One turn of this crank lifts a toy robot's arm and lowers it again, through a link and a rocking lever.

Datum: the end face of the gearbox shaft, and its axis.

- The shaft's end is 2.6 mm across and knurled for 3.2 mm, up to a step. The gearbox wall is 3.4 mm behind the datum.
- The lever is 12 mm long and must rock 90°. The line through both end positions of its pin passes through the shaft's axis.
- The link's eye has a 4.75 mm bore and lies from 1.35 to 3.35 mm in front of the datum.
- A switch leaf stands 11.6 mm from the axis, from 0.2 to 2.6 mm behind the datum. Once a turn, as the link's pin points at it, it must be pressed 1 to 1.5 mm.
- Torque up to 0.13 N m, link force up to 19 N, 40 rpm.
- 100,000 a year.

The throw follows from the lever. Its pin moves 2 × 12 × sin 45° = 17 mm between the ends, so the crank pin stands half of that, 8.5 mm, from the axis.

Acetal suits a pin that turns in a link, and moulding makes disc, pin, hub and switch cam in one piece. The pin is 4.45 mm across at its tip and 5 mm long, and has about 0.25 mm of play in the eye. It is cored, so that it doesn't sink. With 19 N at 2.35 mm from the disc, its root sees about 5 MPa.

The disc is 19 mm across and passes the leaf with 2.1 mm to spare. A lobe round the pin reaches 12.9 mm and presses the leaf 1.3 mm.

The bore is 2.52 mm, a press fit on the knurl, and 3.2 mm long. Its hub stands 0.6 mm behind the disc and keeps the disc off the gearbox.

CAD program (CadQuery, mm):

```python
"""Arm crank. One turn lifts the arm and lowers it again.
Z is the shaft's axis and points away from the gearbox. z = 0 is the back of the disc; the shaft's end face is at z = 2.6, flush with the disc's front."""

import math
import cadquery as cq

SHAFT_END = 2.6
CRANK_HUB = 3.2
LEVER_R = 12
CRANK_PIN = 4.6
ARM_CRANK_R = LEVER_R * math.sin(math.radians(45))
CRANK_LOBE = 4.4


def turned(profile, at=(0, 0)):
    """A solid of revolution about Z from corners (r, z)."""
    return cq.Workplane("XZ").polyline(profile).close().revolve(360, (0, 0), (0, 1)).translate((*at, 0))


def post(at, d, z0, z1, draft=0.6, lead=0.0):
    """A round boss, peg or hole: d across at z1, wider toward z0 by its draft, with a lead-in at z1."""
    way, root = math.copysign(1, z1 - z0), d / 2 + abs(z1 - z0) * math.tan(math.radians(draft))
    tip = [(d / 2, z1 - way * abs(lead)), (d / 2 - lead, z1)] if lead else [(d / 2, z1)]
    return turned([(0, z0), (root, z0), *tip, (0, z1)], at)


def bore(d, z0, z1, at=(0, 0), lead=0.25):
    """A through hole with a lead-in at each mouth."""
    r = d / 2
    return turned([(0, z0 - 1), (r + lead, z0 - 1), (r + lead, z0), (r, z0 + lead), (r, z1 - lead), (r + lead, z1), (r + lead, z1 + 1), (0, z1 + 1)], at)


at = (ARM_CRANK_R, 0)
crank = (
    cq.Workplane("XY")
    .circle(9.5)
    .extrude(2.6)
    .moveTo(*at)
    .circle(CRANK_LOBE)
    .extrude(2.6)
    .union(post((0, 0), 6.4, 0, 2.6 - CRANK_HUB))
    .union(post(at, CRANK_PIN - 0.15, 2.6, 7.6, lead=0.4))
    .cut(bore(SHAFT_END - 0.08, 2.6 - CRANK_HUB, 2.6))
    .cut(post(at, 1.9, -1, 6))
)

result = crank
```
